- Front wall of a lane in which cassettes, 40.5 mm tall, land upright before a pusher takes them to the right.
- Datum: x from the machine's centreline, z from the bench; y 0 is the front face of the lane's block, front negative.
- Block: x -70 to -35, with M3 threads at x -62 and -43, z 52. Its floor falls from z 68 at the right to 64 at the left.
- A chute ends above at z 116.
- An optical sensor looks forward through the lane at x -46, z 76. With the lane empty it must see nothing.
- The machine's front has a mouth from z 83 to 116. Its left wall, x -36 to -33.25, ends at y -9.5, and the sill under that end of the mouth at y -8.9. To the right of the wall the mouth is open further down, to the ribs of the cassettes' collector at z 77. A hand can reach in. The pusher, z 78 to 114.5, returns to the left behind this part with up to 27 N.
- 200 a year.

Cassettes slide along this wall all day and a finger may be pressed against its end, so I want a thin, smooth, hard sheet: 1.5 mm stainless, laser cut, bent and tumbled.

It covers the lane from z 45 to 115.5, just below the chute, so a falling cassette can't catch on its upper edge. Two M3 screws hold it low down, outside the cassettes' path.

A bare edge at the right would be a 1.5 mm blade behind the returning pusher. From z 75 up I therefore bend the end forward. A finger meets a face 8.5 mm deep, its round of 3 mm included, which ends 1 mm behind the mouth's left wall and so closes the gap there.

This lip starts lower than the mouth, because the pusher reaches down to z 78. If it started at z 83, a finger that lies on the collector would be pressed against the lip's lower corner and 5 mm of bare edge. Up to z 84 it is only 7.5 mm deep, and so clears the mouth's sill by 1.4 mm.

In front of the sensor is a 10 mm hole. Without it the steel would reflect the light and an empty lane would read as full. Its edge is 3 mm from the bend, twice the sheet's thickness, which is just enough for it to stay round.

The part in build123d (millimetres):

```python
"""Lane plate. From z 75 up its right end is bent forward, so that a finger meets a round, broad face; below that the edge is bare."""

from build123d import *

SHEET = 1.5
CHUTE_Z = 116
LANE_X = (-70, -35)
LANE_SCREWS = [(-62, 52), (-43, 52)]
LANE_SENSOR = (-46, 76)
LANE_LIP = 8.5
LANE_LIP_Z = 75  # below the pusher and the collector's ribs
SILL_LIP = 7.5  # the lip's depth behind the mouth's sill
SILL_LIP_Z = 84
CLEAR = {2: 2.4, 3: 3.4, 4: 4.5, 5: 5.5}
RIGHT = (1, 0, 0)
FRONT = (0, -1, 0)
CUT = Mode.SUBTRACT
ON = (Align.CENTER, Align.CENTER, Align.MIN)


def outline(shape):
    """A sketch through corners (u, v) or (u, v, radius)."""
    with BuildSketch(mode=Mode.PRIVATE) as sketch:
        points = [c[:2] for c in shape]
        turning = sum(a[0] * b[1] - a[1] * b[0] for a, b in zip(points, points[1:] + points[:1]))
        Polygon(*(points if turning > 0 else points[::-1]), align=None)
        for u, v, radius in (c for c in shape if len(c) > 2):
            fillet(sketch.vertices().sort_by_distance((u, v, 0))[0], radius)
    return sketch.sketch


def prism(axis, span, shape, mode=Mode.ADD):
    """An outline or sketch in (y, z), (x, z) or (x, y), extruded along x, y or z."""
    plane = {"x": Plane.YZ.offset(min(span)), "y": Plane.XZ.offset(-max(span)), "z": Plane.XY.offset(min(span))}[axis]
    return extrude(plane * (outline(shape) if isinstance(shape, list) else shape), abs(span[1] - span[0]), dir=plane.z_dir, mode=mode)


def rod(d, length, points, way, mode=Mode.ADD):
    with Locations(*[Plane(p, z_dir=way) for p in points]):
        Cylinder(d / 2, length, align=ON, mode=mode)


def drill(d, depth, points, way):
    rod(d, depth, points, way, CUT)


def flange(a, b, out, up, height, t=SHEET):
    """A square bend of inner radius t and its leg. a to b: where the bend begins, on the sheet's outer face."""
    plane = Plane(a, x_dir=out, z_dir=Vector(out).cross(Vector(up)))
    with BuildSketch(mode=Mode.PRIVATE) as section:
        with BuildLine():
            RadiusArc((0, 0), (2 * t, 2 * t), -2 * t)
            Polyline((2 * t, 2 * t), (2 * t, height), (t, height), (t, 2 * t))
            RadiusArc((t, 2 * t), (0, t), t)
            Line((0, t), (0, 0))
        make_face()
    extrude(plane * section.sketch, (Vector(b) - Vector(a)).length, dir=(Vector(b) - Vector(a)).normalized())


left, fold, low, top = LANE_X[0], LANE_X[1] - 2 * SHEET, LANE_SCREWS[0][1] - 7, CHUTE_Z - 0.5
with BuildPart() as part:
    prism("y", (-SHEET, 0), [(left, low, 2), (fold, low, 2), (fold, top), (left, top, 2)])
    flange((fold, 0, LANE_LIP_Z), (fold, 0, top), RIGHT, FRONT, LANE_LIP)
    prism("x", (fold, LANE_X[1] + 1), [(-LANE_LIP - 1, LANE_LIP_Z - 1), (-SILL_LIP, LANE_LIP_Z - 1), (-SILL_LIP, SILL_LIP_Z), (-LANE_LIP - 1, SILL_LIP_Z)], CUT)  # clears the sill
    drill(CLEAR[3], SHEET, [(x, 0, z) for x, z in LANE_SCREWS], FRONT)
    drill(10, SHEET, [(LANE_SENSOR[0], 0, LANE_SENSOR[1])], FRONT)  # an empty lane returns no light to the sensor

result = part.part
```
